- Purpose: the outboard of two upright plates that hang an anti-sway bar's bearing tube from a bracket's top plate.
- Datum: the tube's axis. The tube is 42 mm outside, passes through this plate, ends flush with its outer face and is welded to it.
- The top plate's underside is 43 mm above the axis. Its two M10 frame bolts stand 41 mm ahead of and behind the axis, 22 mm inboard of this plate's middle, and are tightened from below.
- A cross rib stiffens the top plate behind the axis, 16 to 22 mm back, and is welded to this plate's inner face. Nothing else stiffens it ahead.
- The bearing's flange, 46 mm across and 3 mm thick, lies on the outer face round the tube. A collar turns 3.2 mm beyond that face.
- Load: up to 7.2 kN, up or down, at the tube.
- Salt and stones; 2,000 a year.

This plate takes the tube's load up to the top plate and has to stiffen it ahead of the axis, where there is no rib. It is laser cut from 6 mm S355 and welded, then powder coated.

Round the tube it has a 27 mm radius and a 42.3 mm hole, so the tube slides in before welding. Beside the hole 5.85 mm is left behind and 10.9 mm ahead. If this web alone carried everything, and were no wider ahead than behind, the stress would be 7,200 / (2 x 5.85 x 6) = 103 MPa.

The rear edge rises straight to the top plate. The front runs out to a nose 50 mm ahead of the axis, past the frame bolt at 41 mm, so the top plate is backed beyond that bolt. The nose is 15 mm deep at its end. Both faces are flat, and the tube is welded on the inner one only, so the bearing's flange seats and the turning collar stays clear.

The model, in OpenSCAD:

```openscad
// Outer web.

$fn = 96;

PLATE_T = 6;
WEB_TOP = 43;
OUTER_WEB_R = 27;
OUTER_WEB_NOSE = 50;
OUTER_WEB_LIP = 15;
TUBE_D = 42;
WEB_HOLE = TUBE_D + 0.3;

r = OUTER_WEB_R;
corners = [
    [OUTER_WEB_NOSE, WEB_TOP - OUTER_WEB_LIP],
    [OUTER_WEB_NOSE, WEB_TOP],
    [-OUTER_WEB_R, WEB_TOP]
];

// The round end runs between the tangent points of the nose and the straight side
angle = atan2(corners[0].y, corners[0].x) - acos(r / norm(corners[0]));
first = 360 + angle;
last = 180;
steps = ceil($fn * (first - last) / 360);
round_end = [
    for (i = [0:steps])
        let (a = last + (first - last) * i / steps)
        [r * cos(a), r * sin(a)]
];

linear_extrude(PLATE_T)
    difference() {
        polygon(concat(round_end, corners));
        circle(d = WEB_HOLE);
    }
```
